Above a robot's elbow lies a 10 mm plate, 300 mm wide, on which torch cables rest, and at its back end a separate steel tail of the same width has to sit 20 mm higher than the plate's top face. What is wanted is the piece that fills this gap. Four M5 screws come up through the plate and into the tail, in two rows 24 mm apart, the rear one 12 mm in from the plate's back edge, with 250 mm between the screws of a row. The tail reaches 126 mm out behind the plate and may carry 50 N of cable at its end. The elbow swings fast, so weight counts; 1,000 a year.

The screws clamp the tail down, and this piece only has to stand up to that pressure and keep the tail from rocking. A solid bar across the full 300 mm does it, in aluminium for its weight. Plate of 20 mm gives the height directly, so neither face needs milling.

It is 52 mm deep, which puts metal in front of and behind both rows of screws. With 50 N at the end of the tail, about 124 mm behind the bar's edge, the tipping moment is only 6 N·m.

The tapped tail places the screws, so the four holes here are 14 mm wide and locate nothing. The corners have a 5 mm radius. The bar is laser-cut, tumbled and powder coated.

The part in build123d (millimetres):

```python
"""Tail packer.

x runs forward along the plate, whose back edge lies at x = -30, so the bar stands out 2 behind it; z = 0 is the plate's top face.
SUPPORT is the height of the plate's underside above the forearm's axis; it has no part in this shape.
"""

import math
from typing import NamedTuple
from build123d import *

PITCH = {3: 0.5, 4: 0.7, 5: 0.8, 6: 1, 8: 1.25, 10: 1.5, 12: 1.75, 16: 2}
CLEAR = {3: 3.4, 4: 4.5, 5: 5.5, 6: 6.6, 8: 9, 10: 11, 12: 13.5, 16: 17.5}
SINK = {3: 6.5, 4: 8, 5: 10, 6: 11, 8: 15, 10: 18, 12: 20, 16: 26}
WASHERS = {6: (6.4, 12, 1.6), 12: (13, 24, 2.5)}  # ISO 7089


def sense(way):
    return -1 if way[0] == "-" else 1


def point(way, level, spot=(0, 0)):
    """A spot is (y, z) on faces square to X, (x, z) on faces square to Y and (x, y) on faces square to Z."""
    u, v = spot
    return Vector({"X": (level, u, v), "Y": (u, level, v), "Z": (u, v, level)}[way[-1]])


def seated(way, level, spot=(0, 0), turn=0):
    """The place of a round piece whose own z looks that way; its own x lies at the angle turn among the spots."""
    return Plane(point(way, level, spot), point(way, 0, polar(1, turn)), point(way, sense(way))).location


def polar(radius, angle, centre=(0, 0)):
    return centre[0] + radius * math.cos(math.radians(angle)), centre[1] + radius * math.sin(math.radians(angle))


def grid(us, vs):
    return [(u, v) for u in us for v in vs]


def shifted(spots, by):
    return [(u + by[0], v + by[1], *rest) for u, v, *rest in spots]


class Cut(NamedTuple):
    """A machined feature whose mouth lies at the level `at` and looks along `way`.
    face, strip: a round or slot-shaped flat at that level, under `depth` of stock. shelf: a strip beside a tall wall.
    seat: a flat-bottomed recess. notch: the same behind a flange, cut from the side. well: the same at the bottom of a deep box.
    fit: a finished seat with a lead-in. slot: a recess between two spots, with finished flanks.
    drill: a through hole. ream, tap: drilled `deep` if blind, else through."""
    kind: str
    way: str
    at: float
    spots: list
    d: float
    depth: float
    deep: float = 0
    pitch: float = 0


class Bolts(NamedTuple):
    """Cap screws across the joint at the level `face`. Their heads look along `way`, `grip` above it, in counterbores `sink` deep."""
    way: str
    face: float
    spots: list
    m: int
    length: int
    grip: float
    sink: float = 0
    washer: bool = False

    def on_washers(self):
        return self._replace(grip=self.grip + WASHERS[self.m][2], washer=True)

    def about(self, centre):
        return self._replace(spots=shifted(self.spots, centre))

    def holes(self):
        head = self.face + sense(self.way) * self.grip
        bores = [Cut("seat", self.way, head + sense(self.way) * self.sink, self.spots, SINK[self.m], self.sink)] if self.sink else []
        return [*bores, Cut("drill", self.way, head, self.spots, CLEAR[self.m], self.grip)]

    def from_below(self):
        """The clearance holes, drilled from the joint's face."""
        return Cut("drill", "+-"[sense(self.way) > 0] + self.way[1], self.face, self.spots, CLEAR[self.m], self.grip)

    def threads(self, through=0):
        depth = through or math.ceil(self.length - self.grip + 1.5 * PITCH[self.m])
        return [Cut("tap", self.way, self.face, self.spots, self.m, depth, 0 if through else depth + math.ceil(2 * PITCH[self.m]))]

    def places(self):
        return [seated(self.way, self.face + sense(self.way) * self.grip, spot) for spot in self.spots]


class Sheet(NamedTuple):
    thickness: float
    corners: list = ()
    holes: list = ()  # (diameter, spots)
    bends: list = ()  # from the base outward
    radius: float = 3
    base: tuple = (0, 0)
    taps: list = ()  # (thread, spots)
    windows: list = ()
    diameter: float = 0  # of a round piece, which has no corners

    @property
    def k(self):
        return 0.38 if self.radius <= self.thickness else 0.43 if self.radius <= 3 * self.thickness else 0.5

    def allowance(self, angle):
        return math.radians(abs(angle)) * (self.radius + self.k * self.thickness)


FLOOR = Location()
LEAD_IN = 0.5
SUPPORT = 185
TAIL_BOLTS = Bolts("-Z", SUPPORT + 30, grid((-18, 6), (-125, 125)), 5, 35, 30)


def level(axis, at):
    return {"X": Plane.YZ.offset(at), "Y": Plane.XZ.offset(-at), "Z": Plane.XY.offset(at)}[axis]


def outline(plane, corners):
    """A closed sketch through corners (u, v) or (u, v, radius)."""
    clockwise = sum(a[0] * b[1] - a[1] * b[0] for a, b in zip(corners, [*corners[1:], corners[0]])) < 0
    with BuildSketch(plane, mode=Mode.PRIVATE) as sketch:
        Polygon(*[c[:2] for c in corners[::-1 if clockwise else 1]], align=None)
        for c in corners:
            if len(c) > 2 and c[2]:
                fillet(sketch.vertices().sort_by_distance((c[0], c[1], 0))[0], c[2])
    return sketch.sketch


def oblong(u0, u1, v0, v1, radius=0):
    return [(u0, v0, radius), (u1, v0, radius), (u1, v1, radius), (u0, v1, radius)]


def pad(axis, start, end, corners, draft=0, edge=0, mode=Mode.ADD):
    """An outline extruded from one level to another; it narrows by the draft, and its far edge is rounded."""
    plane, way = level(axis, start), point(axis, 1 if end > start else -1)
    face = (plane * corners if isinstance(corners, Sketch) else outline(plane, corners)).face()
    with BuildPart(mode=Mode.PRIVATE) as block:
        extrude(face if face.normal_at().dot(way) > 0 else -face, abs(end - start), taper=draft)
        if edge:
            fillet(block.faces().sort_by(Axis((0, 0, 0), way))[-1].edges(), edge)
    add(block.part, mode=mode)


def turned(axis, profile, centre=(0, 0), mode=Mode.ADD):
    """A profile of corners (radius, level) or (radius, level, fillet), revolved about an axis through the spot centre."""
    origin, along, out = point(axis, 0, centre), point(axis, 1), point(axis, 0, (1, 0))
    revolve(outline(Plane(origin, out, out.cross(along)), profile).faces(), Axis(origin, along), mode=mode)


def cutter(cut):
    """The room that one hole of a cut takes, with its mouth on z = 0."""
    r, depth = cut.d / 2, cut.depth
    if cut.kind == "face":
        wall = [(r, depth + 1), (r, 0)]
    elif cut.kind == "fit":
        wall = [(r + LEAD_IN, 0), (r, -LEAD_IN), (r, -depth)]
    elif cut.kind in ("seat", "notch", "well"):
        wall = [(r, 0), (r, -depth)]
    elif cut.deep:
        core = r - (0.15 if cut.kind == "ream" else (cut.pitch or PITCH[cut.d]) / 2)
        wall = [(r, 0), (r, -depth), (core, -depth), (core, -cut.deep), (0, -cut.deep - core * math.tan(math.radians(20)))]
    else:
        past = depth + {"tap": 2 * (cut.pitch or PITCH.get(cut.d, 0)), "ream": 2}.get(cut.kind, 0.5)
        wall = [(r, 0), (r, -past), (0, -past - r * math.tan(math.radians(20)))]
    with BuildPart(mode=Mode.PRIVATE) as hole:
        turned("Z", [(0, wall[0][1]), *wall, *([(0, wall[-1][1])] if wall[-1][0] else [])])
    return hole.part


def machine(cuts, frame=FLOOR):
    rooms = []
    for cut in cuts:
        if cut.kind in ("strip", "shelf", "slot"):
            a, b = (Vector(*spot) for spot in cut.spots)
            with BuildSketch(level(cut.way[1], cut.at), mode=Mode.PRIVATE) as swept:
                SlotCenterPoint((a + b) / 2, b, cut.d)
            rooms.append(extrude(swept.sketch, -cut.depth if cut.kind == "slot" else cut.depth + 1, dir=point(cut.way, sense(cut.way)), mode=Mode.PRIVATE))
        else:
            hole = cutter(cut)
            rooms += [seated(cut.way, cut.at, spot) * hole for spot in cut.spots]
    if rooms:
        add([frame * room for room in rooms], mode=Mode.SUBTRACT)


def bend_way(bend):
    return point(bend.way, sense(bend.way))


def bend_axis(sheet, bend):
    height = sheet.thickness + sheet.radius if bend.angle > 0 else -sheet.radius
    return Axis(point(bend.way, bend.at) + Vector(0, 0, height), bend_way(bend).cross(Vector(0, 0, 1)))


def fold(sheet, bend):
    """The move that a bend gives to the flat beyond it."""
    axis = bend_axis(sheet, bend)
    return Pos(axis.position) * Location((0, 0, 0), axis.direction, bend.angle) * Pos(-axis.position - bend_way(bend) * sheet.allowance(bend.angle))


TAIL_PACKER = Sheet(20, oblong(-32, 20, -150, 150, 5), [(14, TAIL_BOLTS.spots)])
sheet = TAIL_PACKER

t = sheet.thickness
with BuildPart() as piece:
    if sheet.diameter:
        turned("Z", oblong(0, sheet.diameter / 2, 0, t))
    else:
        pad("Z", 0, t, sheet.corners)
    for window in sheet.windows:
        pad("Z", 0, t, window, mode=Mode.SUBTRACT)
    machine([Cut("drill", "+Z", t, spots, d, t) for d, spots in (*sheet.holes, *sheet.taps)])
    for bend in reversed(sheet.bends):
        way, start = bend_way(bend), point(bend.way, bend.at)
        with BuildPart(mode=Mode.PRIVATE) as zone:
            pad(bend.way[1], bend.at, bend.at + sense(bend.way) * sheet.allowance(bend.angle), oblong(*bend.span, 0, t))
        section = zone.faces().sort_by(Axis(start, way))[0]
        stays, flange = (piece.part - zone.part).solids().sort_by_distance(section.center())
        add(stays, mode=Mode.REPLACE)
        revolve(section, bend_axis(sheet, bend) if bend.angle > 0 else -bend_axis(sheet, bend), abs(bend.angle))
        add(fold(sheet, bend) * flange)

result = piece.part
```
